A delivery robot's 5 kg battery goes in from below, and this part closes the floor under it. Measure from the pack's middle, y rearward.

The floor is 4 mm thick, with an opening 125 wide from y −132.5 to 140.5 and corners of R4.5. The pack goes up 8 mm too far forward, then slides back. Steel flanges lie directly on top of the floor and have M4 threads at (±50, −115) and (±50, 131). The pack's cradle has a 2 mm base that stands on your part, with holes for M4 screws from above at (±32, ±107). The cradle's own ears hold the pack until the screws are in.

Nothing may hang below the floor, which has to clear steps. Allow 150 N for the pack over a jolt. One person fits it by hand, lying on a mopped floor. We build 1,000 robots a year.

The part has to lie flush in a 4 mm floor, so it is a 4 mm galvanised plate, laser cut, tapped and countersunk. At 124 × 264 mm it has 0.5 mm of play at the sides and rear; the slide leaves 8.5 mm open in front.

Four countersunk M4 screws go up into the flanges with their heads sunk. The cradle's screws enter tapped holes from above. With 2 mm of cradle and 4 mm of plate, a 6 mm screw ends flush with the underside.

A 36 × 16 mm slot near the front edge takes a finger, to pull the unit forward before it drops.

As a plate held at its screws, 246 mm apart, it sees 150 × 246/8 = 4.6 N m from a jolt. Across its 124 mm width that is 14 MPa, so it needs no ribs or bends.

CAD program (build123d, mm):

```python
"""Battery hatch. Lies flush in the floor; the pack comes down on it.

x and y are measured from the pack's middle, z from the ground up.
"""

from build123d import *

SIDES = (1, -1)
DOWN = (Align.CENTER, Align.CENTER, Align.MAX)
CLEARANCE = {3: 3.4, 4: 4.5, 5: 5.5, 6: 6.6, 8: 9}  # ISO 273, medium
COUNTERSINK = {d: (CLEARANCE[d], round(2.24 * d, 2)) for d in (4, 5)}  # ISO 10642
PLATE, SHEET = 4, 2
FLOOR_Z = 33
DECK_Z = 251
SHELF_Z, BRIDGE_Z, ROOF_Z = 108, 138, 207  # plates higher up in the robot, not used here
FLOOR_TOP, SHELF_TOP, BRIDGE_TOP, ROOF_TOP, DECK_TOP = (z + PLATE for z in (FLOOR_Z, SHELF_Z, BRIDGE_Z, ROOF_Z, DECK_Z))
WALL_SCREW_X = 50
BATTERY = (116, 192, 144)
CRADLE_X = 32
HATCH = (124, 264)
HATCH_Y = 8


def grid(dx, dy, z=0.0):
    return [Pos(i * dx / 2, j * dy / 2, z) for i in SIDES for j in SIDES]


def within(frames, places):
    return [frame * place for frame in frames for place in places]


FLIP = Rot(180, 0, 0)
HATCH_SCREWS = within([Pos(0, HATCH_Y, FLOOR_Z) * FLIP], grid(2 * WALL_SCREW_X, HATCH[1] - 18))
CRADLE_SCREWS = grid(2 * CRADLE_X, BATTERY[1] + 22, FLOOR_TOP + SHEET)


def holes(seats, d, depth, start=0.0):
    """Holes along the screws at these seats, from start to depth below each seat."""
    with Locations(*within(seats, [Pos(0, 0, -start)])):
        Cylinder(d / 2, depth - start, align=DOWN, mode=Mode.SUBTRACT)


def countersunk(seats, d, top, depth):
    """Holes with a 90 degree countersink that is top across."""
    holes(seats, d, depth)
    with Locations(*seats):
        Cone(d / 2, top / 2, (top - d) / 2, align=DOWN, mode=Mode.SUBTRACT)


def prism(plane, sketch, start, end, mode=Mode.ADD):
    extrude(plane.offset(start) * sketch, amount=end - start, dir=plane.z_dir, mode=mode)


def rounded(size, radius, grow=0.0):
    with BuildSketch() as sketch:
        RectangleRounded(size[0] + 2 * grow, size[1] + 2 * grow, radius + grow)
    return sketch.sketch


with BuildPart() as part:
    prism(Plane.XY, Pos(0, HATCH_Y) * rounded(HATCH, 4), FLOOR_Z, FLOOR_TOP)
    prism(Plane.XY, Pos(0, -109) * rounded((36, 16), 7), FLOOR_Z, FLOOR_TOP, Mode.SUBTRACT)  # finger grip
    holes(CRADLE_SCREWS, 4, 10)
    countersunk(HATCH_SCREWS, *COUNTERSINK[4], PLATE)

result = part.part
```
